A vertical vacuum pipe, 45 mm outside, stainless 304, passes through the deck of a machine base and has to be held there. Above the deck it ends in a tee, whose centre is 257 mm up; two flexible hoses pull on that tee. Below, a flexible pump line is clamped on.

The deck is 6 mm steel with a hole of 58 mm, so that the pipe's 55 mm end flange can pass. It has an M6 thread 40 mm to the left and one 40 mm to the right of the pipe's axis.

Air pressure pulls the pipe down with about 130 N while it is pumped. Allow 50 N sideways at the tee, in any direction. The pipe's holder becomes part of the pipe assembly and must let it be lifted out upward. Sixty are needed each year.

The holder is a flange that is welded round the pipe and rests on the deck. Being 304 like the pipe, it welds without trouble and needs no paint.

It is laser-cut from 8 mm plate, 104 x 70 mm with 10 mm corners. Across the short side it still overlaps the 58 mm hole by 6 mm each way, so the 130 N goes straight into the deck.

The sideways pull is the harder case: 50 N at 257 mm is about 13 N m. Tipping over the long edge, 35 mm from the screws' line, it asks 370 N of the two M6 screws together, which is little for them.

The pipe's hole is 45.4 mm, loose enough to slide the plate to its height and tight enough to weld. Two 6.6 mm holes, 80 mm apart, match the deck's threads. With both screws out the pipe lifts up, end flange included.

The model, in build123d:

```python
"""Riser plate."""

from build123d import *

PIPE_D = 45
TEE_AT = (2, 380, 519)
TEE_PLATE = 8
TEE_SCREWS = [(TEE_AT[0] + x, TEE_AT[1]) for x in (-40, 40)]
CLEAR = {3: 3.4, 4: 4.5, 5: 5.5, 6: 6.6, 8: 9, 10: 11, 12: 13.5, 16: 17.5, 20: 22}
ORIGIN = [(0, 0)]
DOWNWARD = (Align.CENTER, Align.CENTER, Align.MAX)


def top(z):
    return Plane.XY.offset(z), 1


def seats(face, at, sunk=0):
    """Places on a face, their z pointing out of it."""
    plane, way = face
    return [plane.location * Pos(u, v, -way * sunk) * Rot(0 if way > 0 else 180, 0, 0) for u, v in at]


def shifted(points, offsets):
    return [(u + du, v + dv) for du, dv in offsets for u, v in points]


def outline(width, height, radius=0):
    """A rectangle, a rounded rectangle, a slot or a circle."""
    with BuildSketch() as shape:
        if not radius:
            Rectangle(width, height)
        elif 2 * radius < min(width, height):
            RectangleRounded(width, height, radius)
        elif width == height:
            Circle(radius)
        else:
            SlotOverall(max(width, height), min(width, height), rotation=90 * (height > width))
    return shape.sketch


def boss(face, shape, height, at=ORIGIN, mode=Mode.ADD):
    """Raises a sketch from a face."""
    plane, way = face
    extrude([plane * Pos(u, v) * f for u, v in at for f in shape.faces()], amount=abs(height), dir=plane.z_dir * way * (1 if height > 0 else -1), mode=mode)


def holes(face, at, d, depth):
    with Locations(*seats(face, at)):
        Cylinder(d / 2, depth, align=DOWNWARD, mode=Mode.SUBTRACT)


with BuildPart() as plate:
    boss(top(0), outline(104, 70, 10), TEE_PLATE)
    holes(top(TEE_PLATE), ORIGIN, PIPE_D + 0.4, TEE_PLATE)
    holes(top(TEE_PLATE), shifted(TEE_SCREWS, [(-TEE_AT[0], -TEE_AT[1])]), CLEAR[6], TEE_PLATE)

result = plate.part
```
